The physio's hand control hangs on the back of an exoskeleton's backpack when it isn't in use. Design the holder. Heights are from the control's lower edge.

- Control: 72 wide, 136 high, 26 thick. Three keys stand 1.2 mm out of its front at height 60. They are 9 mm across, and the outer two are 16 mm to either side.
- A cord leaves the middle of its lower edge through a 9 mm bend guard.
- Backpack: a flat plastic wall with 2.3 mm screw holes on the centre line, at heights 18 and 48.
- It must go in and out upward with one hand, cord attached, and stay put while the wearer walks and sits down.

We need 100 a year.

An open pocket is enough: weight keeps the control in, and a hand lifts it out. At 100 a year I print it in PA12 powder, which needs no mould.

The pocket is 73 × 27 mm inside, and 58 mm deep, under half the control's height. That leaves 1 mm of play both across and front to back. Powder printing holds about ±0.3 mm: with only 0.3 mm of play, a pocket that comes out small would grip the control, while this one still has 0.7 mm. Sides, front and floor are 3 mm thick.

The front is slotted. At the bottom the slot is 14 mm wide and runs on through the floor, so the cord and its 9 mm guard pass. From height 34 upward it is 54 mm wide, because the keys stand proud and would otherwise catch the front wall.

The back is 5 mm thick. Two 2.9 mm tapping screws hold it, with their heads sunk 2.7 mm out of the control's way. A screwdriver reaches both through the slot.

The model, in FreeCAD:

```python
"""Holster, lying on its back: x across, y up from the control's lower edge, z out from the backpack's wall."""

import math
import FreeCAD as App
import Part
from FreeCAD import Vector


HOLSTER_SCREWS = [(0, 18), (0, 48)]
HANDSET = (72, 136, 26)


def outline(corners):
    """A polygon of corners (x, y) or (x, y, radius)."""
    points = [Vector(corner[0], corner[1], 0) for corner in corners]
    arcs = []
    for k, corner in enumerate(corners):
        here = points[k]
        if len(corner) < 3 or not corner[2]:
            arcs.append((here,))
            continue
        back = (points[k - 1] - here).normalize()
        on = (points[(k + 1) % len(points)] - here).normalize()
        half = back.getAngle(on) / 2
        reach, rise = corner[2] / math.tan(half), corner[2] / math.sin(half) - corner[2]
        arcs.append((here + back * reach, here + (back + on).normalize() * rise, here + on * reach))
    edges = []
    for arc, following in zip(arcs, arcs[1:] + arcs[:1]):
        if len(arc) == 3:
            edges.append(Part.Arc(*arc).toShape())
        if (arc[-1] - following[0]).Length > 1e-6:
            edges.append(Part.LineSegment(arc[-1], following[0]).toShape())
    return Part.Face(Part.Wire(edges))


def panel(x0, x1, y0, y1, radius=0):
    return outline([(x0, y0, radius), (x1, y0, radius), (x1, y1, radius), (x0, y1, radius)])


def slab(face, z0, z1):
    return face.translated(Vector(0, 0, z0)).extrude(Vector(0, 0, z1 - z0))


def block(x0, x1, y0, y1, z0, z1):
    return Part.makeBox(x1 - x0, y1 - y0, z1 - z0, Vector(x0, y0, z0))


def cushion(face, z0, z1, radius):
    """A slab whose edge at z1 is rounded."""
    piece = slab(face, z0, z1)
    rim = [e for e in piece.Edges if abs(e.CenterOfMass.z - z1) < 0.01]
    return piece.makeFillet(radius, rim)


half, depth = HANDSET[0] / 2 + 0.5, HANDSET[2] + 6  # 1 mm of play both ways, as powder printing holds about ±0.3
piece = cushion(panel(-half - 3, half + 3, -3, 58, 5), 0, depth + 3, 3)
piece = piece.cut(block(-half, half, 0, 60, 5, depth))
piece = piece.cut(slab(outline([(-7, -5), (7, -5), (7, 22, 4), (27, 34, 6), (27, 60), (-27, 60), (-27, 34, 6), (-7, 22, 4)]), 5, depth + 3))
piece = piece.removeSplitter()
for x, y in HOLSTER_SCREWS:
    piece = piece.cut(Part.makeCylinder(6.2 / 2, 2.7, Vector(x, y, 5 - 2.7)))
    piece = piece.cut(Part.makeCylinder(3.2 / 2, 5, Vector(x, y, 0)))

result = piece
Part.show(result)
```
